Two upright posts per station tie a robot cabinet to the conveyor table behind it; that makes 100 a year. Heights count from the post's foot.

Each post stands in the 60 mm gap between cabinet and table, on a bar at height 0 and under a plate at height 580. Two M8 screws, 40 mm apart across the cabinet's width, come down through the plate and reach 14 mm into the post. One M8 comes up through the bar on the outer of those two lines, also 14 mm deep.

The table's bracket is held by one M6 screw on the post's rear face, on the inner line, at about 512. Both units are levelled on site, so this point must be adjustable in height.

When the arm swings at its peak torque of 330 Nm, the two brackets, 680 mm apart, each push or pull with 485 N across the gap.

The bracket's height is only known once both units are level. A slot along the whole post solves that, so I saw the post from slotted 40 x 80 aluminium profile in 6063-T6. A plain tube would need a row of holes and would still adjust only in steps.

The 80 mm side lies along the cabinet. The two core holes are then 40 mm apart, on the lines of the M8 screws, and the 40 mm side leaves 20 mm of the gap free. Each 8 mm slot takes a nut for the M6 screw at any height.

The saw cuts the post to 580 mm. Both cores are tapped M8, 20 mm deep, at both ends, which leaves 6 mm beyond the screws and lets either end stand up.

The bracket's 485 N acts 68 mm below the upper end and bends the post with 485 × 512 × 68 / 580 = 29 Nm. At 100 MPa that needs 0.3 cm³ of section modulus. A solid bar of this size has 21 cm³. The slots and hollows leave the profile about 10 cm³, still over thirty times the need.

The model, in CadQuery:

```python
"""Dock post."""

import cadquery as cq

DECK_Z = 700
CELL, SLOT_WIDTH, SLOT_LIP, SLOT_DEPTH, CORE_D = 40, 8.2, 4.3, 12.2, 6.8
FRAME_Z = (135, 680)
CORNER_PLATE = (250, 100, 15)
PLATE_Z = FRAME_Z[0] - CORNER_PLATE[2]
cells, length, thread = 2, DECK_Z - PLATE_Z, 20  # M8 depth in the cores
cores = [(-CELL / 2, 0), (CELL / 2, 0)]


def slot():
    """A T-slot in a face at y = 0."""
    half = [(SLOT_WIDTH / 2, 1), (SLOT_WIDTH / 2, -SLOT_LIP), (10, -SLOT_LIP), (10, -7.5), (5.3, -SLOT_DEPTH)]
    return cq.Workplane("XY").polyline([(-u, v) for u, v in half] + half[::-1]).close().extrude(length)


profile = (
    cq.Workplane("XY")
    .rect(cells * CELL, CELL)
    .extrude(length)
    .edges("|Z")
    .fillet(2)
)

for x, y, turn in (
    (-CELL / 2, CELL / 2, 0),
    (CELL / 2, CELL / 2, 0),
    (-CELL / 2, -CELL / 2, 180),
    (CELL / 2, -CELL / 2, 180),
    (cells * CELL / 2, 0, -90),
    (-cells * CELL / 2, 0, 90),
):
    profile = profile.cut(slot().rotate((0, 0, 0), (0, 0, 1), turn).translate((x, y, 0)))

half = [(7.5, -17.5), (7.5, -11), (12.5, -6), (12.5, 6), (7.5, 11), (7.5, 17.5)]
profile = (
    profile
    .faces(">Z").workplane(origin=(0, 0, 0))
    .rarray(cells * CELL - 10, CELL - 10, 2, 2).rect(6, 6).cutThruAll()
    .faces(">Z").workplane(origin=(0, 0, 0))
    .polyline(half + [(-u, -v) for u, v in half]).close().cutThruAll()
    .faces(">Z").workplane(origin=(0, 0, 0))
    .pushPoints(cores).hole(CORE_D)
)

for end in (">Z", "<Z"):
    profile = profile.faces(end).workplane(origin=(0, 0, 0)).pushPoints(cores).hole(8, thread)

result = profile
```
